A robot's chassis is hinged in the middle, and a coil spring on each side pushes the two halves apart. This part holds the top of one spring down to the front half.

The datum is the spring's axis, at the level of a milled pad on the front casting. The pad begins about 52 mm from the axis and has two M8 threads, 64 and 106 mm from the axis on one straight line. The spring's seat has a cup 7 mm below the pad's level, and an M6 screw with a locknut bears in it from above. The fitter sets the spring's load with that screw, so the part must carry its thread.

The spring pushes up with 175 N at rest and about 310 N when the hinge is fully folded, many times a minute. Indoor use with some floor damp. We need 100,000 a year.

This is a cantilever with three holes in a line, so a flat bar does the job without any bends. At 100,000 a year it is pierced and blanked in one stroke from S355 plate; only the M6 hole, too narrow to pierce well in 6 mm plate, is drilled and tapped afterwards.

The bar is 28 mm wide, 6 mm thick and 134 mm long, with round ends. The weakest section is at the first M8 hole, where 28 − 9 = 19 mm of width is left. There the stress is 310 × 64/(19 × 6²/6) = 174 MPa at full fold, about half the yield strength of 355 MPa. The 6 mm thickness also gives the M6 screw a full diameter of thread.

Both fixing holes are 9 mm, plain clearance for M8. The two faces are alike, so one part serves both sides of the robot. Zinc plating deals with the damp.

CAD program (FreeCAD, mm):

```python
"""Spring bracket. A flat bar; the preload screw runs in the thread at its origin."""

import FreeCAD as App
import Part
from FreeCAD import Vector

BRACKET_HOLES = (0, 64, 106)
BRACKET_W = 28
BRACKET_T = 6
PRELOAD_M = 6
CLEAR = {3: 3.4, 4: 4.5, 5: 5.5, 6: 6.6, 8: 9, 10: 11}

r = BRACKET_W / 2
x0, x1 = BRACKET_HOLES[0], BRACKET_HOLES[2]

outline = Part.Wire([
    Part.LineSegment(Vector(x0, -r, 0), Vector(x1, -r, 0)).toShape(),
    Part.Arc(Vector(x1, -r, 0), Vector(x1 + r, 0, 0), Vector(x1, r, 0)).toShape(),
    Part.LineSegment(Vector(x1, r, 0), Vector(x0, r, 0)).toShape(),
    Part.Arc(Vector(x0, r, 0), Vector(x0 - r, 0, 0), Vector(x0, -r, 0)).toShape(),
])
part = Part.Face(outline).extrude(Vector(0, 0, BRACKET_T))

holes = [Part.makeCylinder(PRELOAD_M / 2, BRACKET_T + 2, Vector(0, 0, -1))]
for x in BRACKET_HOLES[1:]:
    holes.append(Part.makeCylinder(CLEAR[8] / 2, BRACKET_T + 2, Vector(x, 0, -1)))
part = part.cut(holes)

result = part
Part.show(result)
```
